The rear lip of a floor scrubber's drying tool wipes the water together so that suction can lift it. Heights are measured down from the underside of the tool's top plate.
- It lies against the outside of a curved steel wall: radius 805 mm, sweep 57 degrees, lower edge at 31.
- Five M5 screws at 18 hold it, at 0, ±12.5 and ±25.1 degrees. A clamping strip 25 mm high presses on it from outside, centred on the screws.
- The floor is at 53, set by castors.
- It moves at 1.1 m/s, with up to 13 kPa of suction from inside.
- Water, detergent and grit wear it, and cleaners replace it.
- 500 a year for new machines, plus spares.

The blade has to seal along the whole rear edge and still give way to the floor. I cut it flat from 3 mm rubber sheet with a die. It is thin enough to take the wall's curve when it is screwed on, so it needs no mould.

It is 52 mm high and about 802 mm long. Its lower edge would reach 4 mm below the floor, so it curls and wipes with an edge. Below the steel wall 26 mm are free to bend. The lower edge has no notches, since air let in here would leave water behind.

The five holes are 6 mm for M5 screws, 39 mm above the lower edge. The pattern is the same left and right, so a worn blade can be turned back to front and wipes on its second edge.

CAD program (CadQuery, mm):

```python
"""Rear blade, drawn curved as it sits on the wall.

z runs up from its lower edge, which is 57 below the underside of the top plate; the curve's axis is x = y = 0."""

import cadquery as cq

PLATE = 5
SQUEEGEE_RAISED = 60
BLADE_Z = SQUEEGEE_RAISED - 4  # the blades reach below the castors, so that they curl on the floor
BLADE_HIGH, BLADE_SCREW_Z = 52, SQUEEGEE_RAISED + 35
REAR_ARC = (800, 57)  # radius and sweep of the suction channel's rear face
BLADE_SCREWS = (-0.44, -0.22, 0, 0.22, 0.44)  # as parts of the sweep

# inside radius, thickness, sweep, height, its foot above the floor while the tool is raised by 60
radius, thick, sweep, high, foot = REAR_ARC[0] + PLATE, 3, REAR_ARC[1], BLADE_HIGH, BLADE_Z

strip = (
    cq.Workplane("XZ")
    .moveTo(radius, 0)
    .rect(thick, high, centered=False)
    .revolve(sweep, (0, 0, 0), (0, 1, 0))
    .rotate((0, 0, 0), (0, 0, 1), -sweep / 2)
)

hole = cq.Workplane("YZ", origin=(radius, 0, BLADE_SCREW_Z - foot)).circle(6 / 2).extrude(12, both=True)
for k in BLADE_SCREWS:
    strip = strip.cut(hole.rotate((0, 0, 0), (0, 0, 1), k * sweep))

result = strip
```
